Four pillars hold the top deck of a school robot 45 mm above its main deck, face to face, and pupils fit them with hand tools. Each stands on the axis of a 3.4 mm hole in both acrylic decks; an M3 screw enters it by 4 mm from below and another by 5 mm from above. Together they carry a 0.5 kg load and take the knocks when the robot falls over, and 12,000 are needed a year.

Hexagon bar gives the pupil something to grip and needs no milling, so I turn the pillar from free-cutting brass, 4.7 mm across flats and 45 mm long. The load averages only 1.2 N each, so the thread sets the section: round M3 the thinnest wall is 0.85 mm.

The screws enter by 5 mm at most. Each end therefore has 7 mm of thread in a hole drilled 9 mm deep, which gives the tap room to run out. Boring right through 45 mm at 2.5 mm diameter would be slow and would gain nothing.

The ends are chamfered at 30 degrees down to a 4.5 mm face, which takes the corners' burrs off the acrylic. That leaves a seat only 0.55 mm wide round the 3.4 mm hole, so the screws must be tightened lightly.

The model, in CadQuery:

```python
"""Tall standoff."""

from math import cos, pi, radians, tan
import cadquery as cq

STANDOFF_HEX = 4.7
TALL_L = 45
TALL_THREAD_L = 7
TALL_DRILL_L = 9


def half_section(*points):
    """A closed outline of (radius, height), to be revolved about z."""
    return cq.Workplane("XZ").polyline(points).close()


def hexagon(flats, z=0):
    return cq.Workplane("XY", origin=(0, 0, z)).polygon(6, flats / cos(pi / 6))


STANDOFF_CHAMFER_D, HEX_CHAMFER = 4.5, 30


def chamfered_bar(face_d, flats, start, end):
    """What the lathe leaves of a hexagon bar's corners."""
    rise = (flats - face_d / 2) * tan(radians(HEX_CHAMFER))
    return half_section(
        (0, start),
        (face_d / 2, start),
        (flats, start + rise),
        (flats, end - rise),
        (face_d / 2, end),
        (0, end),
    ).revolve(360, (0, 0, 0), (0, 1, 0))


standoff = (
    hexagon(STANDOFF_HEX)
    .extrude(TALL_L)
    .intersect(chamfered_bar(STANDOFF_CHAMFER_D, STANDOFF_HEX, 0, TALL_L))
)
for end in (">Z", "<Z"):
    standoff = standoff.faces(end).workplane(origin=(0, 0, 0)).hole(3, TALL_THREAD_L)
    standoff = standoff.faces(end).workplane(origin=(0, 0, 0)).hole(2.5, TALL_DRILL_L)

result = standoff
```
